The end caps of a robot's large joints are bare anodised metal. Each needs a white centre that looks clean beside food and can be wiped every day.

- The cap has a round recess, 96.4 mm across and 0.5 mm deep, with a flat metal floor.
- Three screws that technicians must reach sit in 6.5 mm pockets on a 106 mm circle, just outside the recess. They must stay free.
- The part carries no load and seals nothing; the metal behind it is closed. It does get knocked by trays and rubbed with wet cloths.
- It is fixed once and stays on when the cap comes off.
- 1,800 a year are needed.

Nothing here asks for strength or a shaped surface, so a flat disc will do. White acrylic is coloured right through, and a scratch from a tray doesn't show metal or primer. A laser cuts it from sheet without any tool and leaves a smooth edge that holds little dirt.

The disc is 96 mm across. In a 96.4 mm recess that leaves 0.2 mm all round, enough for the cut's tolerance and some swelling, while the recess still centres it for gluing. Its edge stays 1.75 mm inside the screw pockets, so a key reaches all three screws.

I make it 1.5 mm thick. It then stands 1 mm above the metal and is stiff enough to lie flat on its adhesive. It has no holes, since adhesive over the whole face holds it.

The part in CadQuery (millimetres):

```python
"""Large cap disc."""

import cadquery as cq

DISC_T = 1.5
disc_r = 48

result = cq.Workplane("XY").circle(disc_r).extrude(DISC_T)
```
